The gear on a servo motor's shaft starts the whole reduction. Heights are from the motor's front face.

- Shaft: 1.0 mm, plain and round, ending at 1.9 mm. The gear must hold on it at 3 mN m and 24,000 rpm, with sudden reversals.
- Motor nose: 4 mm across, up to 0.7 mm.
- Fixed roof above: 2.05 mm.
- Mating wheel: 30 teeth, module 0.3, 25° pressure angle, profile shift -0.7, 9.24 mm outside, 5.5 mm away. It lies from 1.25 to 1.85 mm and floats 0.1 mm up or down.
- Reduction: at least 4.2:1.
- Motor and gear enter together through a 4 mm hole.
- 100,000 a year.

Seven is the largest tooth count that still gives 4.2:1 with a 30-tooth wheel: 30 / 7 = 4.29. So few teeth would be undercut at 25° unless the profile is shifted by at least 0.375, so I use 0.53. At full height the teeth would be 3.02 mm outside, but they come to a point at 2.95 mm. I stop them at 2.89 mm, which leaves tips 0.07 mm wide and passes the 4 mm hole.

The load is light, about 2.9 N at the teeth, so free-cutting brass is enough. It is turned, reamed and hobbed.

The length is 1.0 mm. Set flush with the shaft's end, the gear stands 0.2 mm clear of the motor's nose and 0.15 mm below the roof. When the wheel floats fully up, 0.55 of its 0.6 mm face is still in mesh.

The bore is 0.985 mm, a press fit of 0.015 mm on the plain shaft. About 0.34 mm of brass remains between bore and tooth roots.

The model, in build123d:

```python
"""Motor pinion. Pressed on the motor's shaft; z = 0 is the gear's lower end, 0.9 mm above the motor's front face"""

from math import acos, cos, degrees, radians, sin, tan
from build123d import *

SIDES = (1, -1)
stages = {1: (7, 30, 0.53, -0.7, 2.89, 9.24, 5.5, 0.6, 0.02), 2: (7, 27, 0.53, -1, 2.89, 8.11, 4.95, 1.2, 0.02),
          3: (8, 32, 0.3, -0.9, 3.12, 9.58, 5.8, 1.4, 0.02), 4: (8, 35, 0.3, -0.3, 3.12, 10.96, 6.45, 3.7, 0.01)}
module, pressure_angle = 0.3, 25
pinion_teeth, wheel_teeth, pinion_shift, wheel_shift, pinion_od, wheel_od, centres, face_w, backlash = ({k: stage[i] for k, stage in stages.items()} for i in range(9))
pin_tight = 0.015
motor_pinion_l = 1
motor_shaft_d = 1


def polar(r, angle, about=(0, 0)):
    return about[0] + r * cos(radians(angle)), about[1] + r * sin(radians(angle))


def tooth_points(teeth, x, outside_d, thinning):
    """Radius and half angle of a tooth at its root, and at the start, middle and tip of its involute; x is the profile shift."""
    alpha, pitch_r = radians(pressure_angle), module * teeth / 2
    base_r, root_r = pitch_r * cos(alpha), pitch_r - (1.25 - x) * module
    at_base = degrees((module * (radians(90) + 2 * x * tan(alpha)) - thinning) / (2 * pitch_r) + tan(alpha) - alpha)
    start_r = max(base_r, root_r)
    radii = [start_r, 0.6 * start_r + 0.2 * outside_d, outside_d / 2]
    flank = [(r, at_base - degrees(tan(acos(base_r / r)) - acos(base_r / r))) for r in radii]
    return (root_r, flank[0][1]), flank


def gear_plan(teeth, x, outside_d, thinning):
    """An involute gear's outline, with a tooth on +X."""
    (root_r, root_half), flank = tooth_points(teeth, x, outside_d, thinning)
    (start_r, _), _, (tip_r, tip_half) = flank
    pitch = 360 / teeth
    with BuildSketch() as plan:
        with BuildLine():
            for middle in (k * pitch for k in range(teeth)):
                for side in SIDES:
                    ThreePointArc(*[polar(r, middle + side * half) for r, half in flank])
                    if start_r > root_r:
                        Line(polar(root_r, middle + side * root_half), polar(start_r, middle + side * root_half))
                CenterArc((0, 0), tip_r, middle - tip_half, 2 * tip_half)
                CenterArc((0, 0), root_r, middle + root_half, pitch - 2 * root_half)
        make_face()
    return plan.sketch


def pinion_plan(stage, over=0.0):
    """The pinion's teeth, running out so far beyond its diameter."""
    return gear_plan(pinion_teeth[stage], pinion_shift[stage], pinion_od[stage] + over, backlash[stage])


with BuildPart() as part:
    extrude(pinion_plan(1), amount=motor_pinion_l)
    Hole((motor_shaft_d - pin_tight) / 2)

result = part.part
```
